This cover turns a motor's power cable from its side toward the front, presses a rubber seal down and takes any pull on the cable. Datum: midway between its two screws, on the motor's flat side; x toward the cable, z outward.

- Motor: M2 threads at x = 0, 9.4 mm either side. Behind a joint at x = 6 the face falls away by 0.7 degrees. No threads are possible ahead of that joint.
- Wire window: 10.6 across by 7.2, centred at x = 1.4.
- Seal: 1.6 mm thick at its rim, to be squeezed to 1.2. Round the cable it is 1.25 mm thick, to be squeezed by about 0.4.
- Cable: 7.4 mm, axis at z = 6, leaving at x = 16. A crimped ferrule, 8 across and 3 long, sits at x = 10.1.
- Height limit: z = 15.
- IP65, flame-retardant; 20,000 a year.

PBT-GF30 V0 is stiff, resists flame and moulds the whole shape at once: the outside in the cavity, the chamber and doorway on the core.

The hood is 24.6 mm wide and 13 high, with walls of 1.5 mm. Both screws have to be at the rear, so two feet beside the seal stand on the motor there. They take the screws' force and fix the squeeze there however hard the screws are turned. They are cut to the face's slope of 0.7 degrees. The rim itself is level, so the squeeze shrinks from 0.4 mm at the joint to 0.33 mm at the screws and 0.28 mm at the rear edge. So behind the joint the hood misses the squeeze asked for, by 0.12 mm at that edge. The rim must slope with the face behind x = 6, as the feet do, to lie 1.2 mm off it all the way: 0.07 mm lower than now at the screws and 0.12 mm at the rear edge. The model below still has it level. Notches in the upper shell let the screw heads down onto a ledge 2.5 mm thick.

The doorway's radius is 3.7 + 1.25 - 0.37 = 4.58 mm, which presses the rubber onto the cable.

Two ribs, 3.4 mm apart at the rim, stand either side of the ferrule and bite 0.4 mm into the jacket. A pull in either direction goes through the ferrule into the hood, and the cores stay slack.

The model, in CadQuery:

```python
"""Power hood. z = 0 is the underside of its rim, 1.2 above the motor's face; x and y are as in the brief."""

from math import cos, radians, sin, tan
import cadquery as cq


def polar(r, angle):
    return r * cos(radians(angle)), r * sin(radians(angle))


M2, M2_5, M3 = 2, 2.5, 3
CLEAR = {M2: 2.4, M2_5: 2.9, M3: 3.4}
REAR_AT = 68
REAR_DRAFT = 0.7


class POWER_HOOD:
    at = 74
    front = 16
    back = 3.5
    w = 24.6
    h = 13
    screw_y = 9.4
    cable = 7.4
    cable_z = 6
    slope = REAR_DRAFT


HOOD_WALL, HOOD_FOOT, HOOD_DRAFT, HOOD_NOTCH = 1.5, 2.5, 2, 2.5
HOOD_R, HOOD_TOP_R, HOOD_INNER_R, MOULD_R = 1.2, 0.6, 0.6, 0.4
FOOT_PLAY = 0.3


class RELIEF_RIB:
    at = (3.7, 8.1)  # from the hood's front; both ribs grip the jacket
    t = 1
    draft = 1
    bite = 0.4
    jacket = 8.7


GASKET_T = 1.6
GASKET_FITTED = 1.2
GROMMET_WALL = 1.25
GROMMET_L = 3
GROMMET_SQUEEZE = 0.37


def lean(length, angle):
    return length * tan(radians(angle))


def drafted(outline, height, angle):
    """An outline on z = 0, extruded with its sides leaning inward."""
    return cq.Workplane("XY").placeSketch(outline).extrude(height, taper=angle)


def hood_outline(hood, notched=False, inset=0):
    """A hood in plan, with or without the notches for its screw heads."""
    front, back, half = hood.front - inset, -hood.back + inset, hood.w / 2 - inset
    notch = (HOOD_NOTCH + inset, hood.screw_y - HOOD_NOTCH - inset)
    side = [(front, half)]
    side += [(notch[0], half), notch, (back, notch[1])] if notched else [(back, half)]
    corners = side + [(x, -y) for x, y in reversed(side)]
    outer = "<X or >X or <Y or >Y"
    sketch = cq.Sketch().polygon(corners + corners[:1])
    if notched:
        sketch = sketch.vertices(f"not ({outer})").fillet(HOOD_R + inset).reset()
    return sketch.vertices(outer).fillet(HOOD_INNER_R if inset else HOOD_R).reset()


def arch(hood, r, length):
    """The doorway round the cable, from the hood's front inward; its sides have draft."""
    z = hood.cable_z - GASKET_FITTED
    side, rise = polar(r, 2 * HOOD_DRAFT)
    foot = side + lean(z + rise, 2 * HOOD_DRAFT)
    return (
        cq.Workplane("YZ", origin=(hood.front, 0, 0))
        .moveTo(-side, z + rise)
        .lineTo(-foot, 0)
        .lineTo(foot, 0)
        .lineTo(side, z + rise)
        .threePointArc((0, z + r), (-side, z + rise))
        .close()
        .extrude(-length)
    )


def doorway(hood):
    """Narrower than the grommet, to squeeze it."""
    return arch(hood, hood.cable / 2 + GROMMET_WALL - GROMMET_SQUEEZE, GROMMET_L)


def hood_room(hood):
    """What is hollow in a hood: the chamber, less the ribs that hold the jacket and its ferrule, and the doorway for the grommet."""
    room = drafted(hood_outline(hood, True, HOOD_WALL), hood.h - GASKET_FITTED - HOOD_WALL, HOOD_DRAFT)
    room = room.faces(">Z").edges().fillet(MOULD_R)
    tip, root = RELIEF_RIB.t / 2, RELIEF_RIB.t / 2 + lean(hood.h, RELIEF_RIB.draft)
    for rib in RELIEF_RIB.at:
        room = room.cut(
            cq.Workplane("XZ", origin=(hood.front - rib, 0, 0))
            .polyline([(-tip, 0), (tip, 0), (root, hood.h), (-root, hood.h)])
            .close()
            .extrude(hood.w, both=True)
        )
    jacket = arch(hood, hood.cable / 2 - RELIEF_RIB.bite, RELIEF_RIB.jacket + RELIEF_RIB.t)
    return room.union(jacket).union(doorway(hood))


hood = POWER_HOOD

shell = (
    drafted(hood_outline(hood, True), hood.h - GASKET_FITTED, HOOD_DRAFT)
    .faces(">Z")
    .edges()
    .fillet(HOOD_TOP_R)
    .union(drafted(hood_outline(hood), HOOD_FOOT, HOOD_DRAFT))
    .cut(hood_room(hood))
)

# feet beside the gasket: the screws clamp them, and they set its squeeze
reach = HOOD_NOTCH - FOOT_PLAY
foot_l, foot_w = hood.back + reach, hood.w / 2 - hood.screw_y + reach
foot_x, foot_y = reach - foot_l / 2, hood.w / 2 - foot_w / 2
feet = (
    cq.Sketch()
    .push([(foot_x, foot_y), (foot_x, -foot_y)])
    .rect(foot_l, foot_w)
    .reset()
    .vertices()
    .fillet(HOOD_R)
    .reset()
)
shell = shell.union(drafted(feet, GASKET_T, HOOD_DRAFT).mirror("XY"))

# the feet end on the motor's sloping face
ends = [(x, lean(x - (hood.at - REAR_AT), hood.slope) - GASKET_FITTED) for x in (-2 * hood.back, 2 * hood.front)]
below = (
    cq.Workplane("XZ")
    .polyline(ends + [(2 * hood.front, -hood.h), (-2 * hood.back, -hood.h)])
    .close()
    .extrude(hood.w, both=True)
)
screws = (
    cq.Workplane("XY")
    .pushPoints([(0, hood.screw_y), (0, -hood.screw_y)])
    .circle(CLEAR[M2] / 2)
    .extrude(hood.h, both=True)
)

result = shell.cut(below).cut(screws)
```
